Closing the crown of a robot's head, this part continues its curved white skin and carries a board with four microphones. From the head's middle (x right, y up, z forward) the opening is 90 mm wide and runs from z -13 to the face's edge at z 22, with half-thickness ledges at its ends and room to tuck under both shells at back and front; the board, 82 mm wide and 22 mm deep (x ±41, z -4 to 18), has its upper face at y 36, with sound holes at x ±12 and ±36 and 2 mm screws at x ±27, all at z 7, and a 2 mm foam ring, 8 mm across, seals each microphone. Hands pat the crown with 20 N, and the only support below is two tubes along z at x ±23, whose tops lie at y 32.1 (z 20) and 32.4 (z -8.5). Yearly need: 10,000.

No screw should show on the crown, so the cover is held by its edges. A tongue at the back slides under the rear shell, one at the front is trapped under the face, and the ends lap over the ledges. Gaps are 0.25 mm at the ends and the back.

It is moulded in the same white ABS as its neighbours and is 2.4 mm thick. The mould pulls upward, and the gate sits on the hidden front tongue.

Four bosses reach down to 1.3 mm above the board and press the foam rings from 2 mm to that gap. Each microphone then hears mainly through its own 1.4 mm port, not the fan inside the head. Two more bosses take the board's screws.

Four small legs end 0.1 mm above the tubes. A pat closes that gap and goes mostly into the tubes, not the thin laps. Even one leg alone, 1.2 x 2.6 mm, sees only 6 MPa at 20 N.

The model, in FreeCAD:

```python
"""Microphone cover."""

import math
import FreeCAD as App
import Part
from FreeCAD import Vector

DRAFT = 0.6
SHELL_WALL = 2.4
SMALL, MEDIUM, LARGE = 2, 2.5, 2.9  # tapping screws
PILOT = {SMALL: 1.6, MEDIUM: 2.0, LARGE: 2.3}
BOSS = {SMALL: 4.2, MEDIUM: 5.2, LARGE: 6.0}
WELL = {MEDIUM: 6.0, LARGE: 6.6}
WELL_WALL = 1.8
FOAM_GAP = 1.3
LEAD_IN = 0.3
REVEAL = 0.2
HEAD_W = 149
HEAD_H = 87.4
HEAD_D = 88
HEAD_SEAM = 22
HEAD_LIP = 2.5
HEAD_LIP_IN = 1.3
HEAD_FULLNESS, FACE_FLAT, BACK_FLAT = {1: 0.925, -1: 0.98}, (34, 13), (42, 17)  # the chin is squarer than the crown
FACE_CURVE = ((0, 0), (0.012, 0.68), (0.24, 1), (1, 1))  # handles of the edge curve: (way in, way forward)
BACK_CURVE = ((0, 0), (0.025, 0.9), (0.11, 1), (1, 1))
HEAD_SCREWS = [(-61, -16), (61, -16), (-23, 27.5), (23, 27.5)]
MIC_COVER_W, MIC_COVER_BACK, MIC_LAP, MIC_GAP, MIC_LEGS = 90, -13, 2, 0.25, (-8.5, 20)
MIC_Y = 36
MIC_Z = 7
MICS, MIC_SCREWS, MIC_PORT = (-36, -12, 12, 36), (-27, 27), 1.4


def lean(root, tip):
    """What the draft takes off a side between two heights."""
    return abs(tip - root) * math.tan(math.radians(DRAFT))


def peg(x, d, root, tip):
    """A boss or core pin along Y at x: d across at its tip, growing toward its root."""
    return Part.makeCone(d / 2 + lean(root, tip), d / 2, abs(tip - root), Vector(x, root, MIC_Z), Vector(0, tip - root, 0))


def lead_in(x, d, mouth, end):
    """A chamfer at the mouth of a hole at x."""
    return Part.makeCone(d / 2 + LEAD_IN, d / 2 - LEAD_IN, 2 * LEAD_IN, Vector(x, mouth, MIC_Z), Vector(0, end - mouth, 0))


def pilot(x, d, mouth, end):
    """A drafted hole with a lead-in at x, d across half way down."""
    return peg(x, d - lean(mouth, end), mouth, end).fuse(lead_in(x, d, mouth, end))


def blade(x0, x1, z0, z1, root, tip):
    """A rib along Y: these sizes at its tip, growing toward its root above."""
    grow = lean(root, tip)
    return Part.makeWedge(x0, tip, z0, z0 - grow, x0 - grow, x1, root, z1, z1 + grow, x1 + grow)


LIP_FRONT = HEAD_SEAM + HEAD_LIP
HEAD_WELL = WELL[MEDIUM] + 2 * WELL_WALL - 0.4


def bezier(*poles):
    curve = Part.BezierCurve()
    curve.setPoles([Vector(*p) for p in poles])
    return curve.toShape()


def head_section(a, b, z):
    """A full oval, 2a wide and 2b high."""
    return Part.Wire([bezier((x * a, 0, z), (x * a, y * k * b, z), (x * k * a, y * b, z), (0, y * b, z)) for y, k in HEAD_FULLNESS.items() for x in (y, -y)])


def head_half(way, inset):
    """The face (way 1) or the back (way -1) as a solid, less inset; the back reaches past the seam, for its lip."""
    curve, flat, start = (FACE_CURVE, FACE_FLAT, HEAD_SEAM - 1) if way > 0 else (BACK_CURVE, BACK_FLAT, LIP_FRONT + 1)
    a, b, end = HEAD_W / 2 - inset, HEAD_H / 2 - inset, way * (HEAD_D / 2 - inset)
    spots = bezier(*[(u, v, 0) for u, v in curve]).discretize(15)
    sections = [head_section(a + (flat[0] - a) * p.x, b + (flat[1] - b) * p.x, start + (end - start) * p.y) for p in spots]
    return Part.makeLoft(sections, True, False, False, 8)


def box(x0, x1, y0, y1, z0, z1):
    return Part.makeBox(x1 - x0, y1 - y0, z1 - z0, Vector(x0, y0, z0))


def layer(z0, z1):
    return box(-HEAD_W, HEAD_W, -HEAD_H, HEAD_H, z0, z1)


def top_window(half, z0, z1):
    return box(-half, half, HEAD_H / 4, HEAD_H, z0, z1)


half, mid, gap = MIC_COVER_W / 2 - MIC_GAP, SHELL_WALL / 2, MIC_GAP

fittings = [peg(x, BOSS[MEDIUM] + 0.4, HEAD_H / 2, MIC_Y + FOAM_GAP) for x in MICS]
fittings += [peg(x, BOSS[SMALL], HEAD_H / 2, MIC_Y) for x in MIC_SCREWS]
for x, y in HEAD_SCREWS[2:]:  # a hand on the crown presses these legs onto the screw wells
    for z in MIC_LEGS:
        fittings.append(blade(x - 0.6, x + 0.6, z - 1.3, z + 1.3, HEAD_H / 2, y + HEAD_WELL / 2 + lean(z, LIP_FRONT) + 0.1))
fittings = fittings[0].multiFuse(fittings[1:]).common(head_half(-1, mid + 0.4))

cover = head_half(-1, 0).common(top_window(half, MIC_COVER_BACK - MIC_LAP + gap, LIP_FRONT)).cut(head_half(-1, SHELL_WALL))
cover = cover.fuse(fittings).removeSplitter()
cover = cover.cut(top_window(HEAD_W, -HEAD_D, HEAD_D).cut(top_window(half - MIC_LAP, -HEAD_D, HEAD_D)).common(head_half(-1, mid)))
cover = cover.cut(layer(-HEAD_D, MIC_COVER_BACK + gap).cut(head_half(-1, mid + 0.05)))
cover = cover.cut(layer(HEAD_SEAM - REVEAL, HEAD_D).cut(head_half(1, HEAD_LIP_IN)))
cover = cover.cut(layer(HEAD_SEAM - REVEAL, HEAD_D).cut(top_window(half - MIC_LAP, -HEAD_D, HEAD_D)))
for x in MICS:
    cover = cover.cut(pilot(x, MIC_PORT, MIC_Y, HEAD_H / 2 + 1))
for x in MIC_SCREWS:
    cover = cover.cut(pilot(x, PILOT[SMALL], MIC_Y, MIC_Y + 5.6))

result = cover.removeSplitter()
Part.show(result)
```
